- The upright of a sliding cabinet door that the hand takes hold of.
- Datum: x = 0 at mid-height, plus upward; y = 0 at the edge toward the door's panel; z = 0 at the door's back.
- Door rails, 19 thick, meet y = 0 at both ends. A solid panel, edge 5.7 thick and centred at z 9.5, reaches 9 past y = 0 and moves 2 each way.
- Tracks, 7.5 wide, centred at z 3. Lower: rail face at x −207, sliding surface at −212. Upper: rail face at +208, bottom of the groove at +214. Over one stretch, 10 longer than the door is wide, the upper groove goes to +218, so that the door can be lifted out.
- Another door passes 3 behind.
- Pull: a plate 110 x 32 with two M4 threaded posts, 6 in diameter, 9 long and 56 apart.
- Door weight about 16 N. Dry to damp air.
- 240 a year.

Oak, 404 x 55 x 19, leaves more than 10 mm of wood on each side of the 32 mm pull plate.

One groove, 6.2 wide and 12 deep, runs the whole length. It holds the rails' stub tenons at the ends and the panel between, with 3 mm left for the panel to swell. One pass of a disc cutter makes it.

At both ends a tongue 6 thick and 10 long continues the back of the stile. It stands 5 deep in the lower track and has 1.5 of play across, so the door slides without binding. Above, 2 mm remain: enough to run freely, too little to jump out. Only at the deeper stretch of the upper track do 6 mm remain, and there the door can be lifted clear of the lower one.

The pull's posts go into 6.5 mm holes, 10 deep from the front. Its screws come from behind and are countersunk flush, because the other door passes only 3 mm away. The front outer edge is rounded to 2 mm for the fingers.

The part in OpenSCAD (millimetres):

```openscad
// Pull stile.

$fn = 96;

BOARD = 19;
EASE = 2;  // radius of the edges that a hand meets
FIT = 0.2;  // glue play
TENON_T = 6;
GROOVE_W = TENON_T + FIT;  // for panels and stub tenons
GROOVE_D = 12;
DOOR_H = 404;
DOOR_FRAME = 55;
RUNNER_T = 6;
RUNNER_H = 10;
PULL_CENTRES = 56;
PULL_POST_L = 9;
PULL_POST_HOLE = 6.5;
BOTH = [-1, 1];  // lower, upper

PULL_HOLES = [for (end = BOTH) [end * PULL_CENTRES / 2, 0]];

eps = 0.01;

module door_stile_blank(width) {
    rotate([90, 0, 90])
        linear_extrude(DOOR_H, center = true)
            hull() {
                square([width, BOARD - EASE]);
                square([width - EASE, BOARD]);
                translate([width - EASE, BOARD - EASE]) circle(EASE);
            }

    // runners
    translate([-DOOR_H / 2 - RUNNER_H, 0, 0])
        cube([DOOR_H + 2 * RUNNER_H, width, RUNNER_T]);
}

module door_stile() {
    difference() {
        door_stile_blank(DOOR_FRAME);

        // groove
        translate([-DOOR_H / 2 - eps, -eps, (BOARD - GROOVE_W) / 2])
            cube([DOOR_H + 2 * eps, GROOVE_D + eps, GROOVE_W]);
    }
}

// Through hole with a 90 degree countersink at z = 0
module csk_hole(d, csk_d) {
    translate([0, 0, -eps]) {
        cylinder(d = d, h = BOARD + 2 * eps);
        cylinder(r1 = csk_d / 2 + eps, r2 = 0, h = csk_d / 2 + eps);
    }
}

difference() {
    door_stile();

    translate([0, DOOR_FRAME / 2, 0])
        for (p = PULL_HOLES)
            translate(p) {
                translate([0, 0, BOARD - PULL_POST_L - 1])
                    cylinder(d = PULL_POST_HOLE, h = PULL_POST_L + 1 + eps);
                csk_hole(4.5, 9);  // for ISO 10642 M4
            }
}
```
